On the back of a small robot, a power socket sits in a 20 mm hole through an 8 mm plywood wall. This part holds the socket's outer end and is what the user sees. The socket is a plain block, 12 mm square and 18 mm long, without flange or thread; its face must lie 2 mm outside the wall. A plug with a 7.4 mm barrel goes in and is pulled out daily, and the barrel is 12 mm long, so little may stand in front of the socket. Another part supports the socket from inside the box. Fixings may go into the wall 16 mm to the left and right of the hole's centre. Ten a year, indoors.

The socket has nothing to fasten it by, so the holder must trap it. Pulling the plug drags the socket outward, and the holder's front resists that.

It is a PETG print with a 4 mm flange on the wall. A pocket 12.4 mm square is open to the inside and ends 2 mm below the outer face. Those 2 mm retain the socket and take only 2 mm of the barrel's length. The plug enters through an 8.4 mm hole, 0.5 mm clear all round.

A spigot of 19.6 mm reaches 4 mm into the wall's hole and centres the holder to within 0.2 mm. The countersunk heads sit without play, so the two screws take a sideways push first, and the spigot helps them once the holder has shifted by that 0.2 mm. The pocket's corners leave about 1 mm of wall in the spigot, which is enough because the plywood surrounds it.

The flange widens into two ears for countersunk wood screws 32 mm apart. It prints on its outer face, which gives the visible side the smooth finish of the bed.

CAD program (build123d, mm):

```python
"""Outer socket holder."""

from build123d import *

PLY = 8
WOOD_HEAD = 5
WOOD_CLEAR = 2.8
THIN_TAB = 4
SLIP = 0.2
SOCKET_SQUARE = 12
SOCKET_HOLE_D = 20
SOCKET_SCREWS = 32
BARREL_D = 7.4
HIGH = (Align.CENTER, Align.CENTER, Align.MAX)
SIDES = (-1, 1)


def drill(places, d, depth):
    """Holes that go in along -z of each place."""
    with Locations(*places):
        Cylinder(d / 2, depth, align=HIGH, mode=Mode.SUBTRACT)


def countersink(places, depth):
    """Seats for 2.5 mm countersunk wood screws."""
    with Locations(*places):
        CounterSinkHole(WOOD_CLEAR / 2, WOOD_HEAD / 2 + 0.1, depth, counter_sink_angle=90)


def socket_flange():
    with BuildSketch() as flange:
        Circle(SOCKET_HOLE_D / 2 + 1.5)
        SlotCenterToCenter(SOCKET_SCREWS, 10)
    return flange.sketch


with BuildPart() as holder:
    extrude(socket_flange(), THIN_TAB)
    Cylinder(SOCKET_HOLE_D / 2 - SLIP, PLY / 2, align=HIGH)
    chamfer(holder.edges().group_by(Axis.Z)[0], 0.5)
    with Locations((0, 0, 2)):
        Box(SOCKET_SQUARE + 2 * SLIP, SOCKET_SQUARE + 2 * SLIP, PLY, align=HIGH, mode=Mode.SUBTRACT)
    drill([(0, 0, THIN_TAB)], BARREL_D + 1, THIN_TAB)
    countersink([(i * SOCKET_SCREWS / 2, 0, THIN_TAB) for i in SIDES], THIN_TAB)

result = holder.part
```
